The motor that turns a wafer robot's column hangs under the lift carriage, shaft up, and drives a toothed belt. This part carries the motor and lets the belt be tensioned. Sizes are in mm from the motor's axis at mid adjustment and from its mounting face; the belt runs toward +y.
- Motor: 60 square, 0.85 kg, pilot 50, four through holes for M5 on a 70 circle at 45°.
- Four pillars above, 14 across and tapped M5, at (±40, 12.7) and (±40, −25.3). The motor must slide 3 along y against them and then be clamped from below.
- Belt pull at peak torque: 1.92 N m / 0.0191 m = 100 N.
- The pulley's hub, 41 across, turns from height 9 upward.
- A cable bracket hangs on the front edge at y −33, with M3 screws at x −32 and −16, height 4.
- Needed: 300 a year.

To tension the belt, motor and plate slide together under the fixed pillars. The plate therefore has four slots along y, 5.5 mm wide and 8.5 mm long, which give an M5 screw its 3 mm of travel. They lie outside the motor's 60 mm square: a 10 mm washer at x = 40 stays 5 mm clear of the motor, so the screws can be reached from below. With 5.25 mm of metal beyond each slot, the plate becomes 96 mm wide. It is 66 mm deep, which puts its front edge where the cable bracket needs it.

The motor's pilot sits in a 50 mm bore, and its four screws go up into M5 threads through the full thickness. At 8 mm the plate stays 1 mm below the pulley's hub and leaves 2.5 mm above and below the bracket's M3 threads.

Against 100 N of belt pull a flat piece of 6061-T6 is enough. It is milled from plate in two set-ups, and the edge threads are drilled in a jig.

The model, in OpenSCAD:

```openscad
// Motor plate.

$fn = 96;
eps = 0.01;

CLEARANCE_5 = 5.5;
PITCH = 5;
TAKE_UP = 3;  // a motor slides so far in its slots to tension its belt
TURN_MOTOR_PILOT = 50;
TURN_MOTOR_CIRCLE = 70;
TURN_TEETH = [24, 32];
TURN_BELT = 270;
MOTOR_PLATE_T = 8;
MOTOR_PLATE_W = 96;
MOTOR_PLATE_D = 66;
MOTOR_PILLARS = [for (x = [-40, 40], y = [-52, -90]) [x, y]];
LOOP_BRACKET_SCREWS = [-32, -16];

function pitch_r(teeth) = teeth * PITCH / (2 * PI);

// Along the pitch line, round two wheels
function belt_length(teeth, centres) =
    let (a = pitch_r(teeth[0]), b = pitch_r(teeth[1]), lean = asin((b - a) / centres))
    2 * centres * cos(lean) + PI * (a + b) + 2 * (b - a) * lean * PI / 180;

// The distance between slack and tight, to a tenth, at which two wheels take a belt of that length
function taut(teeth, length, slack, tight, steps = 20) =
    let (middle = (slack + tight) / 2)
    steps == 0 ? round(slack * 10) / 10
    : belt_length(teeth, middle) < length ? taut(teeth, length, middle, tight, steps - 1)
    : taut(teeth, length, slack, middle, steps - 1);

TURN_CENTRES = taut(TURN_TEETH, TURN_BELT, 40, 90);

module plate(w, h, r) {
    offset(r = r) square([w - 2 * r, h - 2 * r], center = true);
}

module slot(length, width) {
    hull()
        for (y = [-1, 1] * (length - width) / 2)
            translate([0, y]) circle(d = width);
}

module motor_plate() {
    difference() {
        linear_extrude(MOTOR_PLATE_T)
            difference() {
                plate(MOTOR_PLATE_W, MOTOR_PLATE_D, 6);
                circle(d = TURN_MOTOR_PILOT);
                for (angle = [45 : 90 : 315])
                    rotate(angle) translate([TURN_MOTOR_CIRCLE / 2, 0]) circle(d = 5);
                for (at = MOTOR_PILLARS)
                    translate([at[0], at[1] + TURN_CENTRES])
                        slot(CLEARANCE_5 + TAKE_UP, CLEARANCE_5);
            }

        // Tapped holes for the loop bracket, in the front edge
        for (x = LOOP_BRACKET_SCREWS)
            translate([x, -MOTOR_PLATE_D / 2 - eps, MOTOR_PLATE_T / 2])
                rotate([-90, 0, 0]) cylinder(d = 3, h = 7 + eps);
    }
}

motor_plate();
```
